Close the rear of a small tilting camera housing, and use the cover as ballast: the lens makes the front heavy, and about 2 g is wanted in the opening, behind the tilt axis.

Take the housing's rear face as zero, depth positive inward, and its centre as origin, x toward the tilt motor. The outline is 22.8 x 21.4 mm, corners R2. The opening is 18.5 wide and 19.4 high, centred at x = −1.15. Screw bosses of radius 1.7 fill its two corners on the −x side; all corners that remain are R1.6. Threads for M1.6 screws stand on 19.0 x 17.6 mm.

A circuit board faces the cover at depth 4.5. Its cable plug and wires stand 1.95 mm above the board, and vibration must not lift them.

Outside, a motor cup passes close by, so stay within 2 mm of the housing. We need 800 a year for dry outdoor use.

One solid block does three jobs. Behind a 1 mm plate, a spigot reaches 2.5 mm into the opening. It locates the cover with 0.1 mm of play all round. It ends 2.0 mm above the board, which leaves 0.05 mm over the wires, so the plug stays home. And it weighs about 2.3 g, the ballast that the lens needs, without a separate weight.

A thin sheet cover would be cheaper to make but would need a separate weight and something to hold the plug.

The piece is milled from 6061-T6, spigot and outline first, then the outer face. The spigot is cut away round the two screw bosses, and its tip has a 0.3 mm chamfer to find the opening. Four countersunk holes take the M1.6 screws, whose heads rise only 0.15 mm above the plate, well inside the 2 mm allowed.

CAD program (build123d, mm):

```python
"""Head cover. The housing's rear face lies at Y = 14, its centre at X = -5.4 and Z = 0; Y points out of the housing, so depth is 14 - Y."""

from build123d import *

M16, M2, M25 = 1.6, 2, 2.5
CLEAR = {M16: 1.8, M2: 2.2, M25: 2.7}
SUNK_HEAD = {M16: 3.0, M2: 3.8}  # ISO 7046 M1.6 and DIN 7991 M2, 90 degrees
HEAD_LAND = {M16: 0.15, M2: 0.25}  # the straight rim of a head, which stands proud unless the hole is made flush
LEAD = 0.3
BOARD_T = 0.8
PLUG_ROOM = 2
CAP_PLAY = 0.1
TOOL_R = 1.6  # corners that a 3 mm cutter leaves
HEAD_LEFT, HEAD_RIGHT, HEAD_H, HEAD_R = -16.8, 6, 21.4, 2
HEAD_FRONT, HEAD_BACK, HEAD_COVER_T = -15.3, 14, 1
HEAD_W, HEAD_X = HEAD_RIGHT - HEAD_LEFT, (HEAD_LEFT + HEAD_RIGHT) / 2
LENS_X = -6
CORE_W = 17.3
CORE_PLAY = 0.1
CORE_L = 22
SEAT_Y = HEAD_FRONT + CORE_L
SEAT_T = 2
HEAD_WALL = 1
GYRO_Y = SEAT_Y + SEAT_T + BOARD_T
SPIGOT_T = HEAD_BACK - GYRO_Y - PLUG_ROOM
COVER_SCREW_INSET = 1.9
COVER_BOSS_R = 1.7
SEAM = 0.15


def four(pitch, centre=(0, 0)):
    return [(centre[0] + i * pitch[0] / 2, centre[1] + j * pitch[1] / 2) for i, j in ((1, 1), (-1, 1), (-1, -1), (1, -1))]


COVER_SCREWS = four((HEAD_W - 2 * COVER_SCREW_INSET, HEAD_H - 2 * COVER_SCREW_INSET), (HEAD_X, 0))


def across_head(y):
    """A plane across the lens axis; its Z points forward."""
    return Plane.XZ.offset(-y)


def turned(*outline):
    """A solid of revolution about Z, from (diameter, z) corners."""
    with BuildPart() as body:
        with BuildSketch(Plane.XZ):
            Polygon(*[(d / 2, z) for d, z in outline], align=None)
        revolve(axis=Axis.Z)
    return body.part


def sunk_hole(thread, depth, flush=False):
    """A countersunk clearance hole from z = 0 down."""
    land = HEAD_LAND[thread] * flush
    mouth = SUNK_HEAD[thread] + 2 * land
    return turned((0, 0), (mouth, 0), (CLEAR[thread], (CLEAR[thread] - mouth) / 2), (CLEAR[thread], -depth), (0, -depth))


def corners_of(sketch):
    """The vertices at which an outline has a kink."""
    found = []
    for v in sketch.vertices():
        ways = [e.tangent_at(end) for e in sketch.edges() for end in (0, 1) if (e.position_at(end) - Vector(v)).length < 1e-5]
        if len(ways) == 2 and ways[0].cross(ways[1]).length > 0.01:
            found.append(v)
    return found


def head_room(play=0):
    """The plan of the housing's rear opening, without the two screw bosses, and smaller by the play all round."""
    left, right, half = HEAD_LEFT + HEAD_WALL + play, LENS_X + (CORE_W + CORE_PLAY) / 2 - play, HEAD_H / 2 - HEAD_WALL - play
    with BuildSketch() as room:
        with Locations(((left + right) / 2, 0)):
            Rectangle(right - left, 2 * half)
        with Locations(*[p for p in COVER_SCREWS if p[0] < 0]):
            Circle(COVER_BOSS_R + play, mode=Mode.SUBTRACT)
        fillet(corners_of(room), TOOL_R - play)
    return room.sketch


with BuildPart() as cover:
    with BuildSketch(across_head(HEAD_BACK)):
        with Locations((HEAD_X, 0)):
            RectangleRounded(HEAD_W, HEAD_H, HEAD_R)
    extrude(amount=-HEAD_COVER_T)
    chamfer(cover.edges().filter_by(Plane.XZ), SEAM)
    extrude(across_head(HEAD_BACK) * head_room(CAP_PLAY), SPIGOT_T)  # locates the cover, keeps the plug home and balances the lens
    chamfer(cover.edges().group_by(Axis.Y)[0], LEAD)
    with Locations(*[Location((x, HEAD_BACK + HEAD_COVER_T, z), (-90, 0, 0)) for x, z in COVER_SCREWS]):
        add(sunk_hole(M16, HEAD_COVER_T), mode=Mode.SUBTRACT)

result = cover.part
```
